- Part of a spinning atomizer on a crop sprayer. It covers the vanes of a lower disc, so that liquid leaves only at the rim.
- Datum: the shoulder of a vertical 5 mm shaft. Heights are measured down from it. Below the shoulder the shaft has one flat, 2 mm from its centre.
- Lower disc: 74 mm across, its hub's top at 4 mm. Its vanes run from 19.3 to 36.3 mm radius, with tops at 2.1 mm.
- A fixed nozzle, 6.6 mm across, stands 8.5 mm from the axis. Its tip is at 1.2 mm, and it pours up to 5 l/min downward.
- A fixed skirt ends 0.8 mm above the datum.
- Speed: 12,000 rpm.
- Liquids: pesticides and fertilisers, some abrasive.
- 40,000 a year.

The liquid must get past this disc at the middle and then stay beneath it. So the disc is a thin ring with an open eye, moulded in glass-filled polypropylene, which resists the chemicals.

The ring is 69 mm across and 1.5 mm thick. Its underside lies at 1.8 mm, 0.3 mm above the vanes, and its top clears the fixed skirt by 1.1 mm. The eye is 25.4 mm wide at its top and 25.8 mm at its underside; the nozzle reaches out to 11.8 mm radius and so stands inside it with 0.9 mm to spare.

Three spokes join ring and hub. Inside the eye they lie wholly below the ring, from 2.5 to 4 mm, so they pass under the nozzle's tip. They end at 16 mm radius, short of the vanes. From the eye's wall outward, a block as wide as the spoke joins each to the ring.

What the spokes fling off must stay between the discs too. At 12,000 rpm the eye's wall feels about 2,000 g outward. If it widened upward by only 0.1 mm in its 1.5 mm of height, some 130 g would drive liquid up and over the ring. So it widens downward, by 0.2 mm, and some 270 g drives the liquid down.

The 2 mm over each spoke, which the mould's upper half forms, can only be plumb, and that is where the liquid on the spoke arrives. With its top flush with the ring's underside, a spoke would lead it straight onto the ring's wall. So inside the eye the spokes' tops are sunk by 0.7 mm, which leaves them 1.5 mm high there, and the liquid meets the block below the ring. The block's face is flat and stands 12.6 mm from the axis, just proud of the eye's wall and 0.8 mm clear of the nozzle. Its edges, 1 mm from its middle, lie farther from the axis, so the spin drives the liquid to both sides, with up to 160 g, and not upward. There it runs out below the ring, or meets the wall that sends it down. Splashes may still climb the face, so a run with water must show that the ring's top stays dry.

The hub is 4 mm high and fills the space between the shoulder and the lower disc. Its flatted bore carries the drive. At the rim's 43 m/s, ρu² is only about 2 MPa.

The model, in CadQuery:

```python
"""Upper disc. A shroud over the lower disc's vanes. Its three spokes lie below its eye, to pass under the nozzle. z = 0 is 9 mm above the shaft's shoulder, and z points up."""

import math
import cadquery as cq

DRAFT = 1.5


def tan(degrees):
    return math.tan(math.radians(degrees))


DISC_EYE = 25.4


def pad(length, width, start, end, x, draft=DRAFT):
    """A block from start to end along z, which narrows by the draft."""
    inset = abs(end - start) * tan(draft)
    return (
        cq.Workplane("XY", origin=(x, 0, start))
        .rect(length, width)
        .workplane(offset=end - start)
        .rect(length - 2 * inset, width - 2 * inset)
        .loft(ruled=True)
    )


def turned(profile):
    """A revolve of (radius, z) points."""
    return cq.Workplane("XZ").polyline(profile).close().revolve(360, (0, 0, 0), (0, 1, 0))


def flatted(d, flat, start, end):
    """A round with one flat, along z."""
    y = math.sqrt((d / 2) ** 2 - flat**2)
    return (
        cq.Workplane("XY", origin=(0, 0, start))
        .moveTo(flat, -y)
        .lineTo(flat, y)
        .threePointArc((-d / 2, 0), (flat, -y))
        .close()
        .extrude(end - start)
    )


DISC_Z = (-9, -13, -16.5)  # the shaft's shoulder, the joint of the hubs, the lower disc's underside
DISC_PLATE = -10.8  # underside of the upper disc
SPOKE_TOP = DISC_PLATE - 0.7  # sunk, so that liquid on a spoke meets a step below the ring

ring = turned([(DISC_EYE / 2 + 0.2, DISC_PLATE), (34.5, DISC_PLATE), (34.4, DISC_PLATE + 1.5), (DISC_EYE / 2, DISC_PLATE + 1.5)])  # the eye widens downward, to keep liquid under the ring
hub = turned([(0, DISC_Z[0]), (4.2, DISC_Z[0]), (4.3, SPOKE_TOP), (4.2, DISC_Z[1]), (0, DISC_Z[1])])

spoke = pad(12.4, 2, SPOKE_TOP, DISC_Z[1], 9.8)
post = cq.Workplane("XY", origin=(9.8 + 4.5, 0, SPOKE_TOP)).rect(3.4, 2).extrude(DISC_PLATE + 1.5 - SPOKE_TOP)  # joins spoke and ring; its flat, plumb face sheds liquid to both sides
spoke = spoke.union(post)

piece = ring.union(hub)
for angle in (0, 120, 240):
    piece = piece.union(spoke.rotate((0, 0, 0), (0, 0, 1), angle))

result = piece.cut(flatted(5.1, 2.05, DISC_Z[1], DISC_Z[0]))
```
